Under each motor of a spraying drone, liquid arrives by a hose from the side and leaves through a pipe that hangs straight down. This part turns the flow and carries the pipe. Datum: the motor's axis at the underside of a flat 2 mm cover, x away from the craft's centre.

- Cover: 3.4 mm holes at (6, ±8.5) for M3 screws from above.
- Hose fitting: G1/8 thread 6 mm long, pointing toward −x. Its hexagon is 16.2 mm over the corners and lies under the cover.
- Pipe: 8 mm stainless tube on the axis, with 8 mm of M8 × 1 at its end and a nozzle about 200 mm below. Crops and hands knock it.
- Flow is 0.8 l/min at 3 bar, 5 bar at most.
- Pesticide and fertiliser stand inside it.
- 1,200 a year.

Two drilled passages that meet at a right angle need only a plain block. It is sawn from 6061 bar to 28 × 25 × 25 mm, then drilled and tapped in one jig. Anodising comes last and covers the passages too, where chemicals stand.

The inlet lies 8.5 mm below the cover, so the fitting's corners, 8.1 mm from its axis, just clear the sheet. Through its G1/8 thread a 5 mm hole runs 16 mm in from the face and crosses the pipe's hole on the axis.

A knock on the nozzle bends the pipe where it enters the block. If the thread began there, it would bend or break at its first groove. So the mouth is a plain 8.1 mm bore, and the M8 × 1 thread starts behind it: the full tube is supported over about 5 mm before the thread takes over.

Both liquid threads are parallel and do not seal by themselves, and the block has no seat for a ring round the pipe. At 3 bar pesticide would creep along the thread and drip from the mouth. So pipe and fitting are screwed in with an anaerobic thread sealant that withstands the chemicals. It sets slowly on anodised aluminium and stainless steel, so the threads are first degreased and wetted with its activator. The first turn of each male thread stays dry, to keep sealant out of the passages and the nozzle. No liquid goes in until it has cured, and a pipe or fitting that is changed is sealed afresh.

The two M3 threads for the cover's screws are 7 mm deep and stand on the side away from the inlet, clear of both passages.

The model, in FreeCAD:

```python
"""Nozzle block."""

import FreeCAD as App
import Part
from FreeCAD import Vector

PITCH = {3: 0.5, 4: 0.7, 5: 0.8}  # ISO coarse threads
BLOCK, BLOCK_PORT_Z, BLOCK_SCREWS = (28, 25, 25), -8.5, [(6, -8.5), (6, 8.5)]
G18 = (9.73, 0.907)
STEM_D = 8
STEM_THREAD = 8
STEM_GUIDE = 5  # the plain tube enters the block, so that a knock does not bend it at the thread


def tapped(at, along, size, thread, pitch=None):
    """A tapped hole, drilled three pitches deeper than its thread."""
    pitch = pitch or PITCH[size]
    return at, along, round((size - pitch) * 20) / 20, thread + 3 * pitch, size, thread


def drill(shape, holes):
    """Cuts holes with the drill's point; threads stand at their major diameter."""
    for at, along, d, depth, tap, thread in holes:
        r = d / 2
        mouth = [(tap / 2, 0), (tap / 2, thread), (r, thread)] if tap else [(r, 0)]
        section = [(0, 0), *mouth, (r, depth), (0, depth + 0.6 * r), (0, 0)]
        at, along = Vector(*at), Vector(*along)
        out = Vector(0, 0, 1) if along.x else Vector(1, 0, 0)
        wire = Part.makePolygon([at + out * radius + along * deep for radius, deep in section])
        shape = shape.cut(Part.Face(wire).revolve(at, along, 360))
    return shape.removeSplitter()


# Both liquid threads are parallel: pipe and fitting go in with anaerobic sealant
BLOCK_HOLES = [((-BLOCK[0] / 2, 0, BLOCK_PORT_Z), (1, 0, 0), 5, 16, None, None),
               tapped((-BLOCK[0] / 2, 0, BLOCK_PORT_Z), (1, 0, 0), G18[0], 7, G18[1]),
               ((0, 0, -BLOCK[2]), (0, 0, 1), STEM_D + 0.1, STEM_GUIDE - 0.5, None, None),
               tapped((0, 0, STEM_GUIDE - 0.5 - BLOCK[2]), (0, 0, 1), STEM_D, STEM_THREAD + 2, 1),
               *[tapped((x, y, 0), (0, 0, -1), 3, 7) for x, y in BLOCK_SCREWS]]

block = Part.makeBox(*BLOCK, Vector(-BLOCK[0] / 2, -BLOCK[1] / 2, -BLOCK[2]))
block = drill(block, BLOCK_HOLES)

result = block
Part.show(result)
```
